The handle arm of a small fishing reel joins a 4 mm square steel shaft to a paddle 51.4 mm from the crank axis. Taking distances outward along that axis from the face of the collar it rests against (14.4 mm across): the shaft enters 14 mm and is held by a 1.5 × 10 mm cross pin at 11 mm, and the paddle's pin has a 4 mm rivet shank that grips from 24.0 to 30.3 mm, and its formed head, 5.8 mm across, stands 1 mm high on the inner face. The bail's hoop, turning with the rotor, sweeps out to 21.7 mm at about 57 mm from the crank axis, and the arm must clear it. The hand pushes with up to 50 N, 15 mm beyond the rivet's outer end, square to the arm; 100,000 a year, light, painted, used in the rain.

A curved, light, stiff arm at this volume is die-cast aluminium (A380), tumbled and painted.

It starts as a 14 mm round hub on the collar, bends through an elbow and runs outward to an eye 9.6 mm across. The eye begins 24 mm out, 2.3 mm beyond the hoop's sweep; the rivet's head takes 1 mm of that and leaves 1.3 mm.

The socket is cored: 4.36 mm square at its mouth and 4.07 mm at its floor, so the shaft is snug at the bottom, and the drilled cross pin keeps it in. The arm's inner side is hollowed by a channel 3 to 5 mm wide, leaving an outer wall of some 2.5 mm. That saves metal and avoids a thick casting, and it stays out of sight. Socket and channel open the same way, so one slide forms them. The eye's bore is straight, without draft, so it is drilled to 4.1 mm after casting, as is the cross pin's hole.

Bending is greatest about 17 mm from the crank axis: 50 N × 34 mm on roughly 100 mm³ gives 17 MPa. The twist from the overhanging paddle comes on top, but there is ample reserve.

CAD program (CadQuery, mm):

```python
"""Crank arm.

The y axis is the crank axis, and outward is -y; the collar's face lies at y = -29.5. The arm runs toward +x."""

from math import copysign, cos, radians, sin
import cadquery as cq

EDGE = 0.3
SQUARE = 4
CRANK_R, CRANK_ROOT = 51.4, -29.5
CRANK_SOCKET = -43.5
CROSS_PIN_Y = -40.5
CROSS_PIN_D = 1.5
CROSS_PIN_L = 10
CRANK_PATH = [  # along the arm, y, slope; half thickness, half width
    (0, CRANK_ROOT, 0, 7, 7), (0, -32, 0, 7, 7), (0, -34.5, 1, 7, 7), (0, -37, 5, 7, 7.1), (1.4, -44, 32, 6.3, 7.1), (7, -48.8, 64, 4.8, 6.8),
    (17, -52, 78, 3.8, 6.1), (29, -54.1, 82, 3.3, 5.4), (34.5, -54.8, 83, 3.1, 5.1), (40, -55.5, 84, 2.9, 4.8), (45.7, -56.1, 85, 2.7, 4.5), (CRANK_R, -56.6, 85, 2.6, 4.2)]
CHANNEL = [(3.9, -2.6), (CRANK_R - 6, -2.2), (CRANK_R - 6, 2.2), (3.9, 2.6)]  # cores the arm from its inner side
CHANNEL_CORNER = 1.5
CHANNEL_FLOOR = [(0, -46), (8, -51, 12), (20, -53.8, 30), (CRANK_R, -57)]  # a third number rounds that corner
HUB_PANEL, HUB_PANEL_SIZE, HUB_PANEL_LEAN = (0.3, -42.5), (5.5, 2.4), -65  # an oval, sunk into the side of the elbow
EYE_D, EYE_IN, EYE_OUT = 9.6, -53.5, -59.8
EYE_ROUND = 1.9
RIVET_D = 4


def side(y, x=0):
    """Workplane for x, z; it faces outward (-y), toward the paddle."""
    return cq.Workplane("XZ", origin=(x, y, 0))


def polar(r, angle):
    return r * cos(radians(angle)), r * sin(radians(angle))


def oval(plane, a, b, fullness):
    points = [[r * copysign(abs(v) ** (2 / fullness), v) for r, v in zip((a, b), polar(1, 22.5 * k + 11.25))] for k in range(16)]
    edge = cq.Edge.makeSpline([plane.toWorldCoords(tuple(p)) for p in points], periodic=True, parameters=list(range(17)))
    return cq.Wire.assembleEdges([edge])


def arm_section(x, y, slope, t, w):
    c, s = polar(1, slope)
    plane = cq.Plane(origin=(x, y, 0), xDir=(c, s, 0), normal=(s, -c, 0))
    return oval(plane, t, w, 2 + slope / 150)


def crank_channel():
    profile = cq.Sketch().polygon([*CHANNEL, CHANNEL[0]]).vertices().fillet(CHANNEL_CORNER)
    core = side(CRANK_ROOT).placeSketch(profile).extrude(30, taper=1.5)
    floor = (
        cq.Workplane("XY", origin=(0, 0, -5))
        .polyline([(0, -20), *(p[:2] for p in CHANNEL_FLOOR), (CRANK_R, -20)])
        .close()
        .extrude(10)
    )
    for x, y, r in (p for p in CHANNEL_FLOOR if len(p) > 2):
        floor = floor.edges(cq.selectors.NearestToPointSelector((x, y, 0))).fillet(r)
    return core.intersect(floor)


def make_crank_arm():
    half = SQUARE / 2 + 0.18
    arm = cq.Workplane(obj=cq.Solid.makeLoft([arm_section(*p) for p in CRANK_PATH]))
    panel = (
        cq.Workplane("XY", origin=(*HUB_PANEL, -3))
        .ellipse(*HUB_PANEL_SIZE, rotation_angle=HUB_PANEL_LEAN)
        .extrude(-6)
        .cut(arm.translate((0, 0, EDGE)))
    )
    eye = side(EYE_IN, CRANK_R).circle(EYE_D / 2).extrude(EYE_IN - EYE_OUT).edges("%CIRCLE").fillet(EYE_ROUND)
    socket = side(CRANK_ROOT).rect(2 * half, 2 * half).extrude(CRANK_ROOT - CRANK_SOCKET, taper=0.6)
    rivet = side(EYE_IN, CRANK_R).circle((RIVET_D + 0.1) / 2).extrude(8)
    cross_pin = cq.Workplane("XY", origin=(0, CROSS_PIN_Y, -CROSS_PIN_L / 2)).circle(CROSS_PIN_D / 2).extrude(16)
    return arm.cut(panel).union(eye).cut(socket).cut(crank_channel()).cut(rivet).cut(cross_pin)


result = make_crank_arm()
```
